- This pulley drives a conveyor's belt drum through three SPA-section V-belts, side by side at 15 mm pitch.
- Speeds: its shaft turns at 363 rpm. The drum must turn at about 109 rpm, and its pulley has a pitch diameter of 315 mm.
- Shaft: 28 mm seat, 50 mm long, with a shoulder at its inner end, which is the datum.
- Key: 8 x 7 x 40 mm with round ends, in the middle of the seat, standing 3 mm out of the shaft.
- Room along the shaft: a guard back ends 4 mm inboard of the shoulder, and the guard's face is 60 mm outboard of it.
- Belt line: the middle groove of the drum's pulley lies 25 mm outboard of the shoulder.
- Torque: 75 N m in work, about 120 N m when a jam makes the belts slip.
- Dusty air, some damp.
- Quantity: 300 a year.

The speeds fix the pitch diameter: 315 × 109 / 363 = 94.6, so 95 mm. The rim is then 100.5 mm across.

Only 22.5 mm of iron lies between the groove floors and the bore. A web would save little, so the pulley is solid and turned from continuous-cast bar. At 300 a year that also avoids a pattern.

The three grooves have 34° flanks, because a V-belt bulges at its inner side when bent round so small a pulley, which narrows its wedge angle. They are 13.75 mm deep, which leaves 4.75 mm under a 9 mm belt, so it wedges on its flanks and never sits on the floor.

In a jam the key presses with 120 N m / 14 mm = 8.6 kN. Over 32 × 3 mm of keyway that is 90 MPa, which cast iron bears well in compression.

An M6 set screw over the key stops the pulley creeping off. Its hole opens in the middle groove's floor and cuts the flanks only below the belt.

CAD program (build123d, mm):

```python
"""Second pulley. The shaft runs along z; z = 0 is the pulley's middle, 25 mm outboard of the shaft's shoulder."""

import math
from build123d import *

KEY_W = 8
KEY_WAY = 3.3
SECOND_D = 95
GROOVE_W, GROOVE_TOP, GROOVE_DEPTH, GROOVE_ZS = 11, 2.75, 13.75, (-15, 0, 15)
SMALL_GROOVE = 34
PULLEY_W = 50
PULLEY_BORE = 28
ON = (Align.CENTER, Align.CENTER, Align.MIN)


def tan(angle):
    return math.tan(math.radians(angle))


def outline(points):
    """A polygon, always counter-clockwise."""
    area = sum(a[0] * b[1] - a[1] * b[0] for a, b in zip(points, [*points[1:], points[0]]))
    with BuildSketch() as face:
        Polygon(*(points if area > 0 else points[::-1]), align=None)
    return face.sketch


def revolved(profile):
    """A turned body about z from its (radius, z) outline."""
    with BuildPart() as body:
        with BuildSketch(Plane.XZ):
            add(outline(profile))
        revolve(axis=Axis.Z)
    return body.part


def v_groove(pitch_d, angle, depth, z=0):
    """An SPA section, from the rim down and up again."""
    rim = pitch_d / 2 + GROOVE_TOP
    top = GROOVE_W / 2 + GROOVE_TOP * tan(angle / 2)
    floor = top - depth * tan(angle / 2)
    return [(rim, z - top), (rim - depth, z - floor), (rim - depth, z + floor), (rim, z + top)]


def keyed_bore(d):
    with BuildSketch() as bore:
        Circle(d / 2)
        Rectangle(KEY_W, d / 2 + KEY_WAY, align=(Align.CENTER, Align.MIN))
    return bore.sketch


pitch_d = SECOND_D

rim, half = pitch_d / 2 + GROOVE_TOP, PULLEY_W / 2
with BuildPart() as pulley:
    add(revolved([(0, -half), (rim, -half), *[p for z in GROOVE_ZS for p in v_groove(pitch_d, SMALL_GROOVE, GROOVE_DEPTH, z)], (rim, half), (0, half)]))
    extrude(keyed_bore(PULLEY_BORE), amount=half, both=True, mode=Mode.SUBTRACT)
    with Locations(Rot(-90, 0, 0)):  # tapped M6 over the key
        Cylinder(3, rim, align=ON, mode=Mode.SUBTRACT)

result = pulley.part
```
